- Job: the tunnel over a robot vacuum's brush roller; it leads dirt and air to the dust bin and carries the roller's drive.
- Datum: floor under the robot's middle; x left, y rearward, z up, in mm.
- Roller: 40 across, axis at y 23.5, z 19, from x −59 to 76. It enters from below 4.8 too far left, then slides right on to its drive.
- End block on the roller: 14 × 14, out to x 85.
- Deck: the chamber stands on it at z 14. Four posts, tapering from 5.9 mm to 5.8, rise to z 22 at (−20, −2.6), (30, −2.6), (−34, 49), (52, 49).
- Bulkhead at y 54: port from x −18 to 36, z 28 to 41.
- Ramp on the deck, inside the chamber: 57.5 wide at its foot, centred on x 9. It rises from z 14 at y 44.1 to z 27 at the bulkhead, just under the port.
- Drive: flat face at x −76, fixing points at (y 35, z 33) and (7.5, 23). Its 15 mm nose tapers to 14.5 and reaches x −62.5 on the roller's axis.
- Loads: 1,500 Pa suction; 0.085 N m from the drive.
- Grit, hair, damp. 100,000 a year.

The job suits an open hood, so I mould it in ABS with the core filling it from below. One side slide forms the bosses for the drive.

The tunnel follows the roller and clears its top by 0.6, so little air slips over it. Behind, it opens into a throat 58 wide at the foot, slightly wider than the port and 0.25 clear of the ramp on each side, and ends 0.05 short of the bulkhead.

On the left a pocket runs on to x 90.5. The end block reaches 89.8 while the roller is being fitted, so it just has room to slide. On the right the opening for the drive's nose runs down to the open edge.

Walls are 1.8. Suction on the roof is 0.0015 × 144 × 41 = 9 N. The drive's fixing points are 29 apart, so its torque loads them with only 85 / 29 = 3 N.

Four cupped ears fit over the deck's posts with 0.2 all round, and locate the chamber before it is screwed down.

CAD program (build123d, mm):

```python
"""Roller chamber."""

from build123d import *

WALL, THIN = 2, 1.8
DRAFT, DEEP = 1, 0.6                    # degrees; DEEP is for the pocket and the drive's bosses
BELLY = 10
DECK = BELLY + WALL
SHELF = DECK + WALL                     # the level on which the chamber stands
BIG = (2.3, 3.2, 6)
ROLLER_Y = 23.5
ROLLER_Z = 19
ROLLER_D = 40
CHAMBER, THROAT, CAP_END = (-62, 82, 2.9, 44.1), (-20, 38), 90.5
CHAMBER_EARS, CHAMBER_EAR_Z = [(-20, -2.6), (30, -2.6), (-34, 49), (52, 49)], 22
DRIVE_X, DRIVE_MOUNTS, NOSE_D = 76, [(11.5, 14), (-16, 4)], 15
BULKHEAD = (54, 56.5)
ADD, CUT, KEEP = Mode.ADD, Mode.SUBTRACT, Mode.INTERSECT


def discs(d, *places):
    with BuildSketch() as sketch:
        with Locations(*(places or [(0, 0)])):
            Circle(d / 2)
    return sketch.sketch


def patch(x0, x1, y0, y1, r=0, more=0):
    with BuildSketch() as sketch:
        with Locations(((x0 + x1) / 2, (y0 + y1) / 2)):
            size = abs(x1 - x0) + 2 * more, abs(y1 - y0) + 2 * more
            RectangleRounded(*size, r) if r else Rectangle(*size)
    return sketch.sketch


def figure(*corners):
    """A polygon; a third number rounds that corner."""
    points = [c[:2] for c in corners]
    if sum(a[0] * b[1] - b[0] * a[1] for a, b in zip(points, points[1:] + points[:1])) < 0:
        points.reverse()
    with BuildSketch() as sketch:
        Polygon(*points, align=None)
        for x, y, r in (c for c in corners if len(c) == 3):
            fillet(sketch.vertices().sort_by_distance((x, y, 0))[0], r)
    return sketch.sketch


def joined(*shapes, less=(), within=None, r=0, more=0):
    """Sketches made one, trimmed, with every corner rounded by r, and grown by more."""
    with BuildSketch() as sketch:
        for shape in shapes:
            add(shape)
        if within:
            add(within, mode=KEEP)
        for shape in less:
            add(shape, mode=CUT)
        if r:
            fillet([v for v in sketch.vertices() if is_corner(sketch.sketch, v)], r)
        if more:
            offset(amount=more, kind=Kind.INTERSECTION)
    return sketch.sketch


def is_corner(sketch, vertex):
    ways = [e.tangent_at(end) for e in sketch.edges() for end in (0, 1) if (e.position_at(end) - Vector(vertex)).length < 1e-4]
    return len(ways) == 2 and abs(ways[0].dot(ways[1])) < 0.99


def rise(sketch, start, end, draft=DRAFT, mode=ADD, plane=Plane.XY):
    """Extrudes a sketch from one level of a plane to another; with draft it narrows toward the end."""
    faces = [f if f.normal_at().Z > 0 else -f for f in sketch.faces()]
    solids = extrude(faces, abs(end - start), dir=(0, 0, 1), taper=draft, mode=Mode.PRIVATE).solids()
    add([plane.offset(start) * (s if end > start else s.mirror(Plane.XY)) for s in solids], mode=mode)


def sink(sketch, start, end, draft=DRAFT, plane=Plane.XY):
    rise(sketch, start, end, draft, CUT, plane)


def across(sketch, x0, x1, mode=ADD, draft=0):
    """Extrudes a side view (y, z) along x."""
    rise(sketch, x0, x1, draft, mode, Plane.YZ)


def vault(side_view, plan, start, end):
    """What a side view and a drafted plan have in common."""
    with BuildPart() as body:
        rise(plan, start, end)
        across(side_view, -200, 200, KEEP)
    return body.part


def chamber_room(more=0):
    """The roller's tunnel, the throat behind it and the pocket for the roller's end block; with more, their outside."""
    y0, y1, top = CHAMBER[2] - more, CHAMBER[3] + more, ROLLER_Z + ROLLER_D / 2 + 0.6 + more
    with BuildPart() as room:
        add(vault(figure((y0, SHELF), (y0 + 0.3, top, 19.6 + more), (y1 - 0.3, top, 19.6 + more), (y1, SHELF)), patch(CHAMBER[0] - more, CHAMBER[1] + more, -10, 60), SHELF, 50))
        end = BULKHEAD[0] - 0.05 if more else 58
        add(vault(figure((ROLLER_Y - 3, SHELF), (ROLLER_Y - 3, top - 1), (ROLLER_Y + 6, top + 1.9), (end, top + 1.9), (end + 0.1 * (more == 0), SHELF)),
                  patch(THROAT[0] - more, THROAT[1] + more, 0, 60), SHELF, 50))
        rise(patch(70, CAP_END + more, ROLLER_Y - 7.3 - more, ROLLER_Y + 7.3 + more), SHELF, ROLLER_Z + 7 + more, DEEP)
    return room.part


mounts = [(ROLLER_Y + y, ROLLER_Z + z) for y, z in DRIVE_MOUNTS]
with BuildPart() as chamber:
    add(chamber_room(THIN))
    rise(discs(9.6, *CHAMBER_EARS), SHELF, CHAMBER_EAR_Z + WALL)
    across(discs(BIG[2] + 0.2, *mounts), CHAMBER[0], -DRIVE_X, draft=DEEP)
    add(chamber_room(), mode=CUT)
    sink(discs(BIG[2] + 0.4, *CHAMBER_EARS), SHELF, CHAMBER_EAR_Z)
    sink(discs(BIG[1], *CHAMBER_EARS), CHAMBER_EAR_Z, CHAMBER_EAR_Z + WALL, 0)
    across(joined(discs(NOSE_D, (ROLLER_Y, ROLLER_Z)), patch(ROLLER_Y - NOSE_D / 2, ROLLER_Y + NOSE_D / 2, 0, ROLLER_Z)), -66, -61, CUT)
    across(discs(BIG[0] + 0.06, *mounts), -DRIVE_X, CHAMBER[0] - THIN, CUT, DEEP)

result = chamber.part
```
